We need the blade for the clockwise rotors (seen from above) of a heavy drone, 800 a year. Carbon lay-up is not open to us. The datum is the blade's pivot, 27 mm from the rotor's axis; the propeller is 860 mm across.

A 7075 tang is already settled and goes inside the root: 3 mm thick, reaching 44 mm out from the pivot, with a boss 16 mm across and 8 mm high round the pivot. It has five 5 mm holes, one 13 mm out and pairs 26 and 35 mm out. The root turns between two 1 mm washers in a 10.2 mm gap. The hub's cover plate above is 28 mm wide, round about the pivot, and must stop the blade after 100 degrees of fold each way.

Two blades lift 69 N at 2,800 rpm and 178 N at 4,500 rpm, where each pulls outward with 3.6 kN.

With 800 a year and a metal core to enclose, the blade is injection moulded in PA6-GF30 round the tang. Plastic fills the five holes. If those plugs alone took the pull, each sheared on two faces, 3,600 N / (10 x 19.6 mm²) would be 18 MPa.

The root is 8 mm thick, level with the boss, which leaves 0.2 mm of play between the washers. A raised shoulder just outside the cover's rounded end meets the cover's flank and ends the fold.

From the root the blade widens to about 72 mm in plan, then narrows toward the tip, 403 mm from the pivot. The pitch angle falls from 19 degrees to 6, so most of the blade advances about 280 mm per turn. The neck rises by 1.5 degrees, the angle to which lift and spin would bend it, which relieves it.

Thickness falls from 6.6 to 1.6 mm. The trailing edge ends in a 0.8 mm flat so that the filled nylon reaches it.

The model, in CadQuery:

```python
"""Blade CW."""

import math
import cadquery as cq

PROP_D = 860
PIVOT_R = 27
ROOT_T = 8
ROOT_D = 28
SHOULDER_X = 16.5
SHOULDER_T = 4.5
SHOULDER_W = 25.6
SHANK_L = 25
NECK_RISE, NECK_END = 1.5, 105  # the neck rises by the angle to which lift and spin would bend it, which relieves it
TANG_T, TANG_EYE, TANG_BOSS, TANG_L, TANG_W, TANG_HOLE = 3, 22, 16, 44, 18, 5
TANG_HOLES = [(13, 0), *[(x, y) for x in (26, 35) for y in (-4.5, 4.5)]]
BLADE = ((21, 13, -13, 0, 6.6), (32, 14, -15, 0, 6.2), (TANG_L, 16, -19, 3, 5.6), (66, 21, -31, 13, 4.7), (85, 24.5, -39, 18, 4.5), (105, 27, -44, 19, 4.5), (135, 27, -45, 17, 4.4), (170, 25, -41, 13, 4.2),
         (210, 23, -37, 10.5, 3.9), (250, 21, -33, 9, 3.6), (290, 18.5, -29, 8, 3.2), (330, 16, -25, 7, 2.8), (355, 14.5, -22.5, 6.5, 2.5), (380, 11, -19, 6, 2.2), (PROP_D / 2 - PIVOT_R, 2, -13, 6, 1.6))
TAIL_T, TAIL_LAND = 1, 0.8  # the least thickness just ahead of the trailing edge, and the flat in which it ends, so that the mould fills it
CHORD_SHARES, ROOT_FORM, WING_FORM = (0.04, 0.15, 0.33, 0.6, 0.85, 0.97), ((0.55, 0.9, 1, 1, 0.75, 0.4), 0.5), ((0.55, 0.9, 1, 0.8, 0.45, 0.24), 0.75)


def tan(degrees):
    return math.tan(math.radians(degrees))


def belted(first, second, pitch):
    """The outline of a belt round two radii that stand side by side along x."""
    nx = (first - second) / pitch
    near, far = ([(x + r * nx, s * r * math.sqrt(1 - nx ** 2)) for s in (-1, 1)] for x, r in ((0, first), (pitch, second)))
    return (
        cq.Workplane("XY")
        .moveTo(*near[1])
        .threePointArc((-first, 0), near[0])
        .lineTo(*far[0])
        .threePointArc((pitch + second, 0), far[1])
        .close()
    )


def make_blade_tang():
    """Its origin is the pivot. The boss is solid here, as the blade stays open round it."""
    holes = cq.Workplane("XY").pushPoints(TANG_HOLES).circle(TANG_HOLE / 2).extrude(TANG_T, both=True)
    return (
        belted(TANG_EYE / 2, TANG_W / 2, TANG_L - TANG_W / 2)
        .extrude(TANG_T / 2, both=True)
        .cut(holes)
        .union(cq.Workplane("XY").cylinder(ROOT_T, TANG_BOSS / 2))
    )


def coning(x):
    return max(min(x, NECK_END) - TANG_L, 0) * tan(NECK_RISE)


def aerofoil(x, lead, trail, angle, thickness, hand):
    """One blade section: a round nose, a nearly flat face and a blunt tail, raised toward the leading edge by the pitch angle."""
    form, upper = ROOT_FORM if x <= TANG_L else WING_FORM
    fuller = max(TAIL_T - form[-1] * thickness, 0)  # thin sections are filled out toward the tail

    def point(f, high):
        y = lead + f * (trail - lead)
        return cq.Vector(x, hand * y, y * tan(angle) + coning(x) + high)

    sides = [
        cq.Edge.makeSpline(
            [point(0, 0), *[point(f, share * (h * thickness + fuller * f ** 3)) for f, h in zip(CHORD_SHARES, form)], point(1, share * TAIL_LAND)],
            parameters=[0, 0.08, 0.2, 0.36, 0.6, 0.84, 0.965, 1],
        )
        for share in (upper, upper - 1)
    ]
    return cq.Wire.assembleEdges([*sides, cq.Edge.makeLine(sides[0].endPoint(), sides[1].endPoint())])


def wing(hand):
    return cq.Workplane(obj=cq.Solid.makeLoft([aerofoil(*station, hand) for station in BLADE]))


def blade_body(hand):
    """Its origin is the pivot; x runs out to the tip, and hand 1 leads with its +y edge."""
    r = ROOT_D / 2
    outline = (
        cq.Sketch()
        .push([((SHANK_L - r) / 2, 0)])
        .rect(SHANK_L + r, ROOT_D)
        .reset()
        .vertices("<X")
        .fillet(r - 0.01)
        .reset()
        .vertices(">X")
        .fillet(2)
        .reset()
    )
    root = cq.Workplane("XY").placeSketch(outline).extrude(ROOT_T / 2, both=True, taper=1)
    # the shoulder that ends the fold
    shoulder = (
        cq.Workplane("XY", origin=(SHOULDER_X + SHOULDER_T / 2, 0, ROOT_T / 2))
        .rect(SHOULDER_T, SHOULDER_W)
        .extrude(3, taper=1)
    )
    return root.union(shoulder).union(wing(hand))


hand = -1

result = blade_body(hand).cut(make_blade_tang())
```
